This part carries a monitor's main board behind the screen and screens it electrically. Positions are (across, up) from the board's centre; depths run back from the middle of the screen's front, which curves round the viewer at a radius of 715 mm.

- Board: 188 x 75 mm, parts facing rearward from a depth of 15 mm. M3 holes at (±62, 30), (0, 30), (±62, -14) and (10, -14).
- Seats on the chassis: four M3 threads at (±113.5, 12) and (±113.5, -26), depth 1.9 mm, faces turned 9° outward.
- Joystick at (0, 8): an 8 mm knob, pivoting 2 mm above the board. It works over 4° and must be stopped before 7°. Its 15 mm flange sits 19 mm above the board and must be stopped when pushed in.
- A flat cable locks by finger at (-31, 34).
- Sockets face down. Warm parts need rising air.
- The housing's inner wall is at a depth of 42 mm in the middle and 36 mm at 100 mm across. Round the joystick a dish for the finger, 25 mm wide at its floor, brings it in to 36.5 mm.
- 50,000 a year.

Board and chassis seats lie at different depths, so the part becomes a bridge: a flat top of 200 x 72 mm, two legs, and feet bent to the seats' 9°. Top and bottom stay open for air, sockets and leads. Galvanised steel DX51D, 1 mm thick, screens the board and can be pierced and bent in a progressive die.

The top's outer face lies at a depth of 33 mm, about 3 mm inside the housing wall at its edges. Six 4.2 mm holes take pressed-in standoffs, 18 mm long, on which the board hangs.

An 11 mm hole guards the joystick. The knob has 1.5 mm of room at 16 mm above its pivot, so it stops at about 5.4°, beyond its working 4°. Its flange meets the sheet after 1 mm of push.

A notch 36 mm wide and 10 mm deep in the top edge lets a finger reach the cable's lock. Two fields of twenty 4 mm holes let warm air out.

The part in FreeCAD (millimetres):

```python
"""Shield."""

from math import radians, tan
import FreeCAD as App
import Part
from FreeCAD import Vector

SIDES = (-1, 1)
CURVE = 715
PANEL_T = 1.8
TAPE_T = 1
BACK_FRONT = PANEL_T + TAPE_T
SHIELD_ANGLE = 9
BOARD_Z = -107
SHIELD_SEATS = [(s * SHIELD_ANGLE, BOARD_Z + z) for s in SIDES for z in (-26, 12)]
SHORT_POST = 8
SEAT = BACK_FRONT + SHORT_POST
POST_D = {3: 4.2, 4: 7.1}
SHIELD_T, SHIELD_W, SHIELD_H, SHIELD_Y = 1, 200, 72, 33
BOARD_HOLES = [(-62, 14), (10, 14), (62, 14), (-62, -30), (0, -30), (62, -30)]  # on the board, y points down
SCALER_AT = (-26, -9)
STICK_AT = (0, -8)
KNOB_STOP = 11
LEADS = {"Video": (-31.25, -34.5), "Panel power": (-76, -22.5), "Left light": (-87, -31.2), "Left speaker": (38, -31.2),
         "Right speaker": (48, -31.2), "Right light": (82, -31.2)}  # sockets that open to the board's top edge


def around(angle, depth, z=0):
    """A place on the screen's curve, with y pointing out of its back."""
    turn = App.Placement(Vector(0, -CURVE, z), App.Rotation(Vector(0, 0, 1), -angle))
    return turn * App.Placement(Vector(0, CURVE + depth, 0), App.Rotation())


def mirrored(points):
    """A symmetric outline from its right half."""
    return [*points, *((-x, y) for x, y in reversed(points) if x)]


def hat_line(x, top, angle, depth):
    """One side of the hat's sheet, from toe to toe, with sharp corners."""
    foot = around(angle, depth)
    toe = foot.multVec(Vector(8, 0, 0))
    heel = foot.Base.y + (foot.Base.x - x) * tan(radians(angle))
    return mirrored([(toe.x, toe.y), (x, heel), (x, top)])


def hat(width, top, angle, thickness, height, seats, hole):
    """A bridge of sheet whose two feet lie on the chassis seats."""
    outer = hat_line(width / 2, top, angle, SEAT + thickness)
    inner = hat_line(width / 2 - thickness, top - thickness, angle, SEAT)
    middle = (width - thickness) / 2

    def at_bend(edge, inside):
        x, y = abs(edge.CenterOfMass.x), edge.CenterOfMass.y
        return x < width / 2 + thickness and ((x > middle) == (y < top / 2)) == inside

    points = [Vector(x, y, -height / 2) for x, y in [*outer, *reversed(inner)]]
    outline = Part.makePolygon([*points, points[0]])
    body = Part.Face(outline).extrude(Vector(0, 0, height))
    for inside, radius in ((True, thickness), (False, 2 * thickness)):
        upright = [e for e in body.Edges if e.BoundBox.ZLength > height / 2]
        body = body.makeFillet(radius, [e for e in upright if at_bend(e, inside)])
    for seat_angle, z in seats:
        start = around(seat_angle, SEAT - 2 * thickness, z)
        out = start.Rotation.multVec(Vector(0, 1, 0))
        body = body.cut(Part.makeCylinder(hole / 2, 4 * thickness, start.Base, out))
    return body


def board_hole(x, y, diameter):
    """A cutter through the shield's back, at a place on the board."""
    return Part.makeCylinder(diameter / 2, SHIELD_T, Vector(x, SHIELD_Y, -y), Vector(0, -1, 0))


shield = hat(SHIELD_W, SHIELD_Y, SHIELD_ANGLE, SHIELD_T, SHIELD_H, [(a, z - BOARD_Z) for a, z in SHIELD_SEATS], 3.4)

holes = [board_hole(x, y, POST_D[3]) for x, y in BOARD_HOLES]
holes.append(board_hole(*STICK_AT, KNOB_STOP))
shield = shield.cut(holes)

# a finger reaches the flat cable's lock
notch = Part.makeBox(
    36, SHIELD_T, 20, Vector(LEADS["Video"][0] - 36 / 2, SHIELD_Y - SHIELD_T, SHIELD_H / 2 - 20 / 2)
)
notch = notch.makeFillet(3, [e for e in notch.Edges if e.BoundBox.XLength < 1 and e.BoundBox.ZLength < 1])
shield = shield.cut(notch)

for x, y in (SCALER_AT, (-SCALER_AT[0], SCALER_AT[1])):
    shield = shield.cut(
        [board_hole(x + 8 * (i - 2), y + 8 * (j - 1.5), 4) for i in range(5) for j in range(4)]
    )

result = shield
Part.show(result)
```
